- Stops a busway plug-in unit from being fitted or removed while switched on.
- Origin: its pivot, an 8 mm shoulder on a deck; y toward the busway, z from 0.25 above the deck.
- Cam: axis (-32, -39), level with z 0 to 2.5. Its rim radius grows from 32 to 38 early in switching on.
- Return spring: 8.2 bore, from (28, -26) to (28, -4), axis at z -0.1; a fixed tongue fills the lower half of its far end.
- Box back wall: y 22.5 to 24, with a slot from x -22 to 5, z 15.3 to 19.3.
- Busway flange, unit seated: y 39 to 42.2, lower edge at z 13. Its notch runs from x -23 to -1 and up to z 20.
- Switched off, the part must pass the notch. Switched on, it must hold a seated unit, or stop an approaching one at least 30 short.
- Pull when held: 130 N.
- Make 2,000 a year.

The cam and the flange's notch lie at different heights, so the tail is a plate with a 16 mm step. It is S235, 2.5 thick, laser-cut, bent and zinc plated.

A nose of 4 mm radius rides on the cam, 26 from the pivot. The 6 mm lobe swings the tail about 13.4°.

The head is 19 wide, against a notch of 22. A cut-out 9 deep leaves a neck 10 wide where the flange sits. Swung aside, the neck stays inside the notch while the barb moves about 9 behind the flange. The barb's edge is cut at 13.5°, so it then lies flat, and the unit can come out only 2 mm.

The head reaches 72 from the pivot. If the unit is offered up switched on, the tip meets the flange about 35 short of home.

The pull acts 16 above the pivot's level, so the plate is worked hardest at the step: 130 x 16 / (19 x 2.5² / 6) = 105 MPa, under half of S235's yield.

CAD program (CadQuery, mm):

```python
"""Interlock tail. Switched off, its head passes the notch in the busway's flange. The cam swings it aside early in switching on:
it then hooks behind the flange, or, if the plug is offered up switched on, meets it before any stab touches."""

from math import radians, tan
import cadquery as cq

PLATE, PLATE_R = 2.5, 2  # the sheet's thickness and inside bend radius
PLAY = 0.25
SHOULDER_D = 8
PIVOT_HOLE = SHOULDER_D + PLAY
EYE_R = 8
TONGUE_W = 5.5
TONGUE_L = 7
TAIL_SPRING = (28, -4)
TAIL_NOSE = (-25.7, -3.5)
NOSE_R = 4
TAIL_SWING = 13.5
TAIL_X, TAIL_W, TAIL_L, TAIL_KNEE, TAIL_RISE = -21, 19, 72, 15, 16
TAIL_NECK = 10
TAIL_NOTCH = (33, 45)

height = TAIL_RISE + PLATE
(seat_x, seat_y), (nose_x, nose_y), (notch, barb) = TAIL_SPRING, TAIL_NOSE, TAIL_NOTCH
neck, edge = TAIL_X + TAIL_NECK, TAIL_X + TAIL_W
undercut = (TAIL_W - TAIL_NECK) * tan(radians(TAIL_SWING))  # swung aside, the barb lies flat behind the flange
head = [(edge, notch), (neck, notch), (neck, barb - undercut), (edge, barb), (edge, TAIL_L), (TAIL_X, TAIL_L)]
arms = [(TAIL_X, 6), (nose_x - NOSE_R, 6), (nose_x - NOSE_R, nose_y), (nose_x, nose_y), (-18, -1), (0, seat_y), (seat_x + 7, seat_y), (seat_x + 7, 4), (edge, EYE_R)]

# the folded sheet, wider than the tail
near, far = TAIL_KNEE - PLATE / 2, TAIL_KNEE + PLATE / 2
nearest = cq.selectors.NearestToPointSelector
sheet = (
    cq.Workplane("YZ")
    .workplane(offset=-40)
    .polyline([(-20, 0), (far, 0), (far, TAIL_RISE), (TAIL_L, TAIL_RISE), (TAIL_L, height), (near, height), (near, PLATE), (-20, PLATE)])
    .close()
    .extrude(80)
    .edges(nearest((0, near, PLATE)) + nearest((0, far, TAIL_RISE)))
    .fillet(PLATE_R)
    .edges(nearest((0, far, 0)) + nearest((0, near, height)))
    .fillet(PLATE_R + PLATE)
)

# the outline, seen from above
outline = (
    cq.Workplane("XY")
    .polyline(head + arms)
    .close()
    .extrude(height)
    .edges("|Z")
    .filter(lambda e: e.Center().y > notch - 1)
    .fillet(1.2)
    .union(cq.Workplane("XY").center(nose_x, nose_y).circle(NOSE_R).extrude(height))
    .union(cq.Workplane("XY").center(seat_x, seat_y - TONGUE_L / 2).rect(TONGUE_W, TONGUE_L).extrude(height))
    .union(cq.Workplane("XY").circle(EYE_R).extrude(height))
    .cut(cq.Workplane("XY").circle(PIVOT_HOLE / 2).extrude(height))
)

result = sheet.intersect(outline).clean()
```
